- One of four lifting propellers on a 53 g toy quadcopter. This one turns anticlockwise seen from above and pushes air down.
- Datum: the upper face of a small brushed motor, axis upright.
- Motor shaft: plain, 1 mm in diameter, standing 5 mm above the datum. A bearing bush, 2.5 mm across, stands 0.5 mm high round it.
- The motor's cage ends 1.3 mm above the datum, with a 5 mm hole round the shaft.
- The propeller turns in a round foam duct, 48 mm across at its narrowest.
- Wanted: about 19 g of thrust at some 27,000 rpm, for 0.7 mN·m. Stall torque is 2 mN·m.
- It will strike curtains and furniture. Owners replace it by hand, without tools.
- 200,000 a year, at the lowest cost.

Blades that strike furniture should bend rather than snap, so the propeller is injection moulded in polypropylene, hub and two blades in one.

The diameter is 44.8 mm, which leaves at least 1.6 mm to the duct wall. The chord is widest, 7.6 mm, at radii of 8 to 13 mm. The blade angle falls from 32° near the hub to 13° at the tip, because the outer blade moves faster through the same downflow. At 18 mm radius, 16° gives a pitch of 2π × 18 × tan 16° = 32 mm. The sections are cambered and thin out to 0.25 mm at the edges.

A plain press fit needs no screw. Only the top 1 mm of the bore grips, at 0.93 ± 0.03 mm; below that it is 1.02 mm and guides the shaft. I estimate 25 N to push it on or off, which carries 25 × 0.5 = 12.5 mN·m, well over the stall torque.

The 3 mm stem reaches into the cage's hole and ends 0.5 mm above the bush.

The part in build123d (millimetres):

```python
"""Propeller CCW."""

import functools
import math
from build123d import *

SIDES = (1, -1)
CAN_TOP_Z = 33
SHAFT_D = 1
SHAFT_L = 5
BLADE = [(1.2, 3, 38, 1.1), (4, 5.8, 32, 1), (8, 7.6, 26, 1), (13, 7.6, 20, 1), (18, 6, 16, 0.9), (21, 3.8, 14, 0.8), (22.4, 1.7, 13, 0.7)]
BLADE_Z, BLADE_CAMBER, BLADE_LAND = 39, 0.06, 0.25  # a cambered lens that runs out to thin edges; PP needs 0.7 at its crest to fill
HUB_D, HUB_Z0, HUB_Z1, STEM_D, STEM_Z = 4.2, 37.2, 41.8, 3, 34
HUB_PRESS = 0.07
HUB_GRIP = 1
HUB_SLIP = 0.02


def blade_edge(row, share, lift=0.0):
    """A point of a blade's section, as y and z: share runs from -1 at the trailing to 1 at the leading edge."""
    _, chord, angle, _ = row
    along, rise = share * chord / 2, BLADE_CAMBER * chord * (1 - share * share)
    return along * math.cos(math.radians(angle)), along * math.sin(math.radians(angle)) + rise + lift


@functools.cache
def make_propeller_ccw():
    """The origin is on the axis, level with the blades."""
    with BuildPart() as propeller:
        for row in BLADE:
            with BuildSketch(Plane.YZ.offset(row[0])):
                with BuildLine():
                    thick = row[3] / math.cos(math.radians(row[2]))
                    faces = [ThreePointArc(blade_edge(row, -1, s * BLADE_LAND / 2), blade_edge(row, 0, s * thick / 2), blade_edge(row, 1, s * BLADE_LAND / 2))
                             for s in SIDES]
                    for end in (0, 1):
                        Line(faces[0] @ end, faces[1] @ end)
                make_face()
        blade = loft()
        add(blade.rotate(Axis.Z, 180))
        with BuildSketch(Plane.XZ) as half:
            stem, low, top = STEM_Z - BLADE_Z, HUB_Z0 - BLADE_Z, HUB_Z1 - BLADE_Z
            bore, slip, floor = (SHAFT_D - HUB_PRESS) / 2, (SHAFT_D + HUB_SLIP) / 2, CAN_TOP_Z + SHAFT_L - BLADE_Z
            Polygon((slip + 0.2, stem), (STEM_D / 2, stem), (STEM_D / 2 + 0.05, low - 0.4), (HUB_D / 2, low), (HUB_D / 2, top), (0, top),
                    (0, floor), (bore, floor), (bore, floor - HUB_GRIP), (slip, floor - HUB_GRIP - 0.2), (slip, stem + 0.3), align=None)
            fillet(half.vertices().group_by(Axis.Y)[-1].sort_by(Axis.X)[-1], 1.1)
        revolve(axis=Axis.Z)
    return propeller.part


result = make_propeller_ccw()
```
